This cover shields a small gear pair at the top of a toy drone's motor pod from the side, and it goes on from above by hand, without screws, once the gear is in place. Heights are from the seam on which it stands: a spigot rises 3 mm, formed of two round lobes of 6.27 and 4.67 mm radius on axes 7.05 mm apart, leaning in 1.5 degrees, with two windows 2.6 mm wide in the large lobe, 120 degrees either side of the small one, whose upper edges are at 2.0 mm. The large gear, 11.3 mm across, turns between 6.4 and 8.4 mm, the pinion, 4 mm across, reaches 10 mm, a 6 mm propeller hub comes down to 8.8 mm, and the blades sweep about 11 mm up. Four go on each drone, 400,000 a year.

With blades at 11 mm and a pinion at 10 mm there is no height for a closed roof over the pinion. The cap is 10.4 mm high and open there, with a 5.8 mm hole that the pinion's end rises into. A 10.6 mm hole over the gear joins it and lets the propeller's hub through. The rim still covers the tips of the gear's teeth, but the mesh stays open to dust from above.

The outline follows the spigot's two lobes, so the cap can't turn. Walls are 0.88 mm and lean 1.5 degrees like the spigot, which is also the draft. That leaves 0.05 mm of play a side, and the beads still catch by 0.2 mm. With walls of 0.95 mm the inside would be 0.02 mm smaller than the spigot all round: the cap would bind about 0.8 mm above the seam, with the beads still short of their windows, and have to be forced down.

Two beads, 2.2 mm wide and 0.25 mm high, drop into the windows. They have ramps above and below, so they snap in by hand and strip off the core. That keeps the injection mould free of slides, and ABS bends enough for so small a bead.

The model, in build123d:

```python
"""Pod cap. The seam on which it stands is at z = 16.6; the large lobe's axis is the z axis, and the small lobe lies toward +x."""

from math import degrees, radians, tan
from build123d import *

WALL = 0.9
DRAFT = 0.7  # default of post(); the cap itself uses POD_DRAFT
SPOKES = (0, 120, 240)  # degrees round the large lobe, from the small one; the beads are at the last two
POD_R, LOBE_R = 7.2, 5.6
POD_SEAM = 16.6
POD_TOP = 27
POD_DRAFT, CAP_EDGE, CAP_WALL = 1.5, 1.4, 0.88  # the wall leaves 0.05 of play a side round the spigot
HUB_OPENING, PINION_OPENING = 10.6, 5.8
BEAD_Z, BEAD_H, BEAD_W = 18.5, 0.25, 2.2  # two beads in the cap catch in windows of the spigot
MODULE, PINION_TEETH, GEAR_TEETH = 0.3, 11, 36
CENTRES = MODULE * (PINION_TEETH + GEAR_TEETH) / 2


def post(d, low, top, draft=DRAFT, at=(0, 0)):
    """A round boss or pin, d across at top; it widens toward low, which may be the higher end."""
    height = abs(top - low)
    plane = Plane((*at, low), z_dir=(0, 0, 1 if top > low else -1))
    if not draft:
        return Solid.make_cylinder(d / 2, height, plane)
    return Solid.make_cone(d / 2 + height * tan(radians(draft)), d / 2, height, plane)


def rounded(solid, radius, end):
    """The solid with its lowest (0) or highest (-1) edges rounded."""
    return solid.fillet(radius, solid.edges().group_by(Axis.Z)[end])


def pod_outline(wide, narrow):
    """Two circles of those diameters, on the rotor's axis and on the motor's."""
    with BuildSketch() as outline:
        Circle(wide / 2)
        with Locations((CENTRES, 0)):
            Circle(narrow / 2)
    return outline.sketch


with BuildPart() as cap:
    for inset, edge, mode in ((0, CAP_EDGE, Mode.ADD), (CAP_WALL, CAP_EDGE - CAP_WALL, Mode.SUBTRACT)):
        top = POD_TOP - inset
        shrunk = inset + (top - POD_SEAM) * tan(radians(POD_DRAFT))
        for x, r in ((0, POD_R), (CENTRES, LOBE_R)):
            lobe = post(2 * (r - shrunk), POD_SEAM, top, POD_DRAFT).rotate(Axis.Z, 180 * bool(x))
            add(Pos(x, 0) * rounded(lobe, edge, -1), mode=mode)
    with BuildSketch(Plane.XY.offset(POD_TOP)):
        add(pod_outline(HUB_OPENING, PINION_OPENING))
    extrude(amount=-2 * WALL, mode=Mode.SUBTRACT)
    # beads with a ramp on each side, which strip from the core
    inside = POD_R - CAP_WALL - (BEAD_Z - POD_SEAM) * tan(radians(POD_DRAFT))
    for angle in SPOKES[1:]:
        with BuildSketch(Plane.XZ.rotated((0, 0, angle - degrees(BEAD_W / 2 / inside)))):
            Polygon((inside + 0.1, BEAD_Z + 0.1), (inside - BEAD_H, BEAD_Z - BEAD_H), (inside - BEAD_H, BEAD_Z - 0.6),
                    (inside + 0.1, BEAD_Z - 1.2), align=None)
        revolve(axis=Axis.Z, revolution_arc=degrees(BEAD_W / inside))

result = cap.part
```
